- Keeps clothing out of a linear actuator on the back of a prosthetic leg. Researchers want to see the mechanism through it.
- Datum: top edge of the actuator's outer face, on the centreline. The frame is 14 mm deep: 48 mm wide down to 44 mm, then 34 mm wide down to 112 mm. From 65 mm down it is two rails, 18.6 mm apart and open at the bottom, where the motor's leads come out.
- A moving nut block stands 1 mm proud of the outer face in the upper part; a 17 mm round motor stands 1.5 mm proud from 65 to 111 mm down.
- Free 5 mm holes pass through the frame 13 mm to each side, 53 mm down.
- Screws with 6.3 mm collars, 13 mm to each side at 78 and 90.5 mm down, must stay reachable.
- A screwdriver must reach the screw's end through the top, on the centreline at mid-depth.
- At most 6 mm over the outer face. 20 a year.

Clear resin, printed, shows the nut and needs no mould for 20 pieces.

The cover is 4.5 mm deep: 2 mm of skin over a 2.5 mm recess. That clears the nut block by 1.5 mm and the motor by 1 mm. Its outline follows the frame, but beside the motor it narrows to 19 mm. The collars' inner edges are 9.85 mm from the centreline, so all four screws can be reached with the cover on.

Lips 2.5 mm thick reach over the frame's top and under its two rails, across the full 14 mm depth. They locate the cover lengthwise with 0.3 mm at each end, so two screws are enough. Those are countersunk M3 x 16 at the free holes, flush so that cloth does not catch. They run into flanged M3 nuts, turned from brass with a 4.9 mm shank 7 mm long, and glued into the holes from the leg's side. The screws reach 11.5 mm into the frame, so 4.5 mm of thread holds. A 6 mm hole in the top lip lets the screwdriver through. The outer edges are rounded to 1.8 mm for the same reason as the flush screws.

The model, in CadQuery:

```python
"""Actuator cover. z points up and y toward the leg; the brief's datum is at y = -7, z = 9.5."""

import cadquery as cq

FRAME_T = 14
HEAD_W = 48
HEAD_TOP = 9.5
HEAD_BOTTOM = -34.5
HEAD_FLOOR = 3
INSIDE_R = 2
HEAD_WALL = 4
RAIL_W = 34
RAIL_GAP = 18.6
RAIL_END = -102.5
MOTOR_Z = -55.5
RAIL_X = 13
RAIL_FIRST = -43.5
MOTOR_D = 17
ROOF_HOLE = 6
COVER_T, COVER_RISE, COVER_LIP, COVER_R = 2, 2.5, 2.5, 1.8  # on the rear actuator

SIDES = (-1, 1)

face, top, bottom = -FRAME_T / 2, HEAD_TOP + 0.3 + COVER_LIP, RAIL_END - 0.3 - COVER_LIP
steps = [(HEAD_W / 2, top), (HEAD_W / 2, HEAD_BOTTOM - 2), (RAIL_W / 2, HEAD_BOTTOM - 2), (RAIL_W / 2, MOTOR_Z + 2), (RAIL_GAP / 2 + 0.2, MOTOR_Z + 2),
         (RAIL_GAP / 2 + 0.2, RAIL_END + 5), (RAIL_W / 2, RAIL_END + 5), (RAIL_W / 2, bottom)]

part = (
    cq.Workplane("XZ", origin=(0, face, 0))
    .polyline(steps[::-1] + [(-x, z) for x, z in steps])
    .close()
    .extrude(COVER_RISE + COVER_T)
    .edges("|Y")
    .fillet(2)
    .faces("<Y")
    .edges()
    .fillet(COVER_R)
)

# room for the nut and the motor
nut_room = (
    cq.Workplane("XZ", origin=(0, face, (HEAD_TOP + HEAD_BOTTOM) / 2))
    .rect(HEAD_W - 2 * HEAD_WALL, HEAD_TOP - HEAD_BOTTOM - 2 * HEAD_FLOOR)
    .extrude(COVER_RISE)
    .edges("|Y")
    .fillet(INSIDE_R)
)
motor_room = (
    cq.Workplane("XZ", origin=(0, face, (HEAD_BOTTOM + RAIL_END) / 2 + 2))
    .rect(MOTOR_D - 2, HEAD_BOTTOM - RAIL_END + 4)
    .extrude(COVER_RISE)
    .edges("|Y")
    .fillet(INSIDE_R)
)
part = part.cut(nut_room).cut(motor_room)

# lips over the head and under the rails
head_lip = (
    cq.Workplane("XZ", origin=(0, face, top - COVER_LIP / 2))
    .rect(HEAD_W - 1, COVER_LIP)
    .extrude(-FRAME_T)
    .edges("|Y")
    .fillet(1)
)
part = part.union(head_lip)
for side in SIDES:
    rail_lip = (
        cq.Workplane("XZ", origin=(side * RAIL_X, face, bottom + COVER_LIP / 2))
        .rect(RAIL_W - 2 * RAIL_X - 1, COVER_LIP)
        .extrude(-FRAME_T)
        .edges("|Y")
        .fillet(1)
    )
    part = part.union(rail_lip)

# over the leadscrew's slot
part = part.cut(cq.Workplane("XY", origin=(0, 0, top)).circle(ROOF_HOLE / 2).extrude(-COVER_LIP))

part = (
    part.copyWorkplane(cq.Workplane("XZ", origin=(0, face - COVER_RISE - COVER_T, 0)))
    .pushPoints([(side * RAIL_X, RAIL_FIRST) for side in SIDES])
    .cskHole(3.4, 3.4 + 2 * 1.7, 90, COVER_RISE + COVER_T)
)

result = part
```
